A motor's terminal housing is open at the rear, and this piece closes it. It comes off when the connector is serviced, and it must keep out water jets and be earthed through its joint.

Datum: the housing's rear face on the motor's axis, z rearward.

- Housing: about 56.2 mm square with fluted corners, bore 46.1 mm at the mouth, bare flat face.
- Threads in the housing: M3, 6.5 mm deep, at (−14.8, 24.5), (−24.5, −14.8), (14.8, −24.5) and (24.5, 14.8), for M3 × 8 pan-head screws with heads 5.6 mm across and 2.4 mm high. The heads must not stand proud.
- Other screw heads lie 0.4 mm below the housing's face at the same places mirrored in x, and one lies 0.9 mm below it at (17.8, 0).
- Seal: O-ring 46 × 1.5 mm, in this piece.

There is no load beyond the seal's squeeze. Volume: 20,000 a year.

With so little load, screw heads and seal set the thickness. The cover is 5 mm thick at the rim. Notches 2.6 mm deep sink the heads by 0.2 mm and leave 2.4 mm under them, so an M3 × 8 screw holds 5.6 mm of thread.

It is die-cast in A380. The screw holes are cast with draft, so the only machining is on the joint side: a flat face and the O-ring groove, 2 mm wide and 1.15 mm deep. The cord is squeezed by 23% while bare metal meets outside it and carries the earth.

Inside the groove the casting stands back 0.15 mm and stays raw, which saves milling there. The middle is hollowed to a 2.2 mm wall. Four arcs on the diagonals, 45.7 mm across and 2 mm high, centre the cover in the bore with 0.2 mm of play a side, clear of the earth screw at (17.8, 0).

The model, in build123d:

```python
"""Rear cover."""

import math
from build123d import *

FRAME = 57.2
MOUNT_SQUARE = 47.2
FLUTE_R = 4.6
LOBE_R = 3.5
LOBE_X, LOBE_Y = 14.8, 24.5
TIE_SPOTS = [(-LOBE_X, LOBE_Y), (-LOBE_Y, -LOBE_X), (LOBE_X, -LOBE_Y), (LOBE_Y, LOBE_X)]  # the cover's screws
NOTCH_R = 3.2
FRONT_L = 9
STACK_L = 57
REAR_L = 13
BODY_L = 116
COVER_T = 5
REAR_Z = FRONT_L + STACK_L
HOUSING_Z = REAR_Z + REAR_L
COVER_Z = BODY_L - COVER_T
HOUSING_L = COVER_Z - HOUSING_Z
SEAL_GROOVE_W, SEAL_GROOVE_DEPTH = 2, 1.15  # 23% squeeze, 77% fill
SEAL_STRETCH = 0.3  # on the bore, so that a ring stays in a groove that faces down
COVER_SEAL = 46
FACE_RELIEF = 0.15  # inside the groove the casting stands back and is left raw
STOCK = 0.4
DRAFT = 2
STEEP_DRAFT = 5  # on shallow pockets and pins
CAST_R = 1
LEAD_IN = 0.3
M3_CLEAR = 3.4
PILOT_H, PILOT_T, PILOT_ARC, PILOT_PLAY = 2, 1.8, 16, 0.2
HOUSING_BORE, BORE_DRAFT = 48, 1.7
HOUSING_REAR_BORE = HOUSING_BORE - 2 * (HOUSING_L + STOCK) * math.tan(math.radians(BORE_DRAFT))
COVER_W = 56.4
COVER_WALL = 2.2
COVER_NOTCH = 2.6
COVER_EDGE = 0.8


def slope(angle):
    return math.tan(math.radians(angle))


def polar(radius, angle):
    return radius * math.cos(math.radians(angle)), radius * math.sin(math.radians(angle))


def half_section(points):
    """A section to revolve about z, from (r, z) or (r, z, corner radius)."""
    with BuildSketch(Plane.XZ) as section:
        Polygon(*[p[:2] for p in points], align=None)
        for r, z, radius in (p for p in points if len(p) == 3):
            fillet(section.vertices().sort_by_distance((r, z, 0))[0], radius)
    return section.sketch


def drafted(sketch, start, end, angle):
    """A prism from z = start to z = end that narrows by the draft angle."""
    with BuildPart() as prism:
        extrude(Pos(0, 0, start) * sketch, amount=end - start, dir=(0, 0, 1))
        sides = [face for face in prism.faces() if abs(face.normal_at().Z) < 0.5]
        draft(sides, Plane((0, 0, start), z_dir=(0, 0, end - start)), angle)
    return prism.part


def pin(d, start, end, angle=STEEP_DRAFT):
    """A round core pin or boss, d across at z = start."""
    with BuildPart() as cone:
        revolve(half_section([(0, start), (d / 2, start), (d / 2 - abs(end - start) * slope(angle), end), (0, end)]), Axis.Z)
    return cone.part


def rounded_square(width, radius):
    with BuildSketch() as square:
        RectangleRounded(width, width, radius)
    return square.sketch


def body_outline(width):
    """The body's section: a square, fluted at the corners for the heads of the mounting screws."""
    inset = (FRAME - width) / 2
    flute = FRAME - MOUNT_SQUARE + 2 * (FLUTE_R + inset)
    with BuildSketch() as outline:
        Rectangle(width, width)
        with GridLocations(FRAME, FRAME, 2, 2):
            RectangleRounded(flute, flute, FLUTE_R + inset, mode=Mode.SUBTRACT)
        fillet([v for v in outline.vertices() if max(abs(v.X), abs(v.Y)) > width / 2 - 0.01], LOBE_R - inset)
    return outline.sketch


def screw_notches(spots, top, depth):
    """Room for a screw's head in each lobe, open to both of its sides."""
    size = 4 * NOTCH_R
    notch = drafted(rounded_square(size, NOTCH_R + depth * slope(STEEP_DRAFT)), top, top - depth, STEEP_DRAFT)
    shift = size / 2 - NOTCH_R - depth * slope(STEEP_DRAFT)
    return [Pos(x + math.copysign(shift, x), y + math.copysign(shift, y)) * notch for x, y in spots]


def seal_groove(bore):
    """The groove of an O-ring, from z = 0 downward."""
    inner = bore + SEAL_STRETCH
    return Pos(0, 0, -SEAL_GROOVE_DEPTH) * ring(inner + 2 * SEAL_GROOVE_W, inner, SEAL_GROOVE_DEPTH)


def pilots(d, start, end):
    """Four arcs on the diagonals that centre a piece in the housing's bore."""
    lean = abs(end - start) * slope(STEEP_DRAFT)
    with BuildPart() as ring:
        revolve(half_section([(d / 2, start), (d / 2 - lean, end - math.copysign(LEAD_IN, end - start)), (d / 2 - lean - LEAD_IN, end),
                              (d / 2 - PILOT_T + lean, end), (d / 2 - PILOT_T, start)]), Axis.Z)
        with BuildSketch() as sector:
            Polygon((0, 0), polar(d, -PILOT_ARC / 2), polar(d, PILOT_ARC / 2), align=None)
        add(drafted(sector.sketch, start, end, STEEP_DRAFT), mode=Mode.INTERSECT)
    return [Rot(0, 0, angle) * ring.part for angle in range(45, 360, 90)]


def ring(d, bore, thickness):
    with BuildPart() as plain:
        with BuildSketch():
            Circle(d / 2)
            Circle(bore / 2, mode=Mode.SUBTRACT)
        extrude(amount=thickness)
    return plain.part


COVER_PILOT_D = HOUSING_REAR_BORE - 2 * PILOT_PLAY


def rear_cover_casting():
    pocket, floor = COVER_PILOT_D / 2 - PILOT_T - 0.3, COVER_T - COVER_WALL
    with BuildPart() as casting:
        add(drafted(body_outline(COVER_W), -STOCK, COVER_T, 1.2 * DRAFT))
        fillet(casting.faces().sort_by(Axis.Z)[-1].edges(), COVER_EDGE)
        add(screw_notches(TIE_SPOTS, COVER_T + 1, COVER_NOTCH + 1), mode=Mode.SUBTRACT)
        with Locations(*TIE_SPOTS):
            add(pin(M3_CLEAR, -STOCK, COVER_T - COVER_NOTCH, -STEEP_DRAFT), mode=Mode.SUBTRACT)
        # Pocket and pilots
        add(pin(COVER_SEAL + SEAL_GROOVE_W, -STOCK, FACE_RELIEF), mode=Mode.SUBTRACT)
        revolve(half_section([(0, 0), (pocket, 0), (pocket - 0.3, floor, CAST_R), (0, floor)]), Axis.Z, mode=Mode.SUBTRACT)
        add(pilots(COVER_PILOT_D, FACE_RELIEF, -PILOT_H))
    return casting.part


with BuildPart() as cover:
    add(rear_cover_casting())
    with Locations(Plane.XY.reverse()):
        add(ring(2 * FRAME, COVER_SEAL + SEAL_STRETCH, STOCK), mode=Mode.SUBTRACT)
        add(seal_groove(COVER_SEAL), mode=Mode.SUBTRACT)

result = cover.part
```
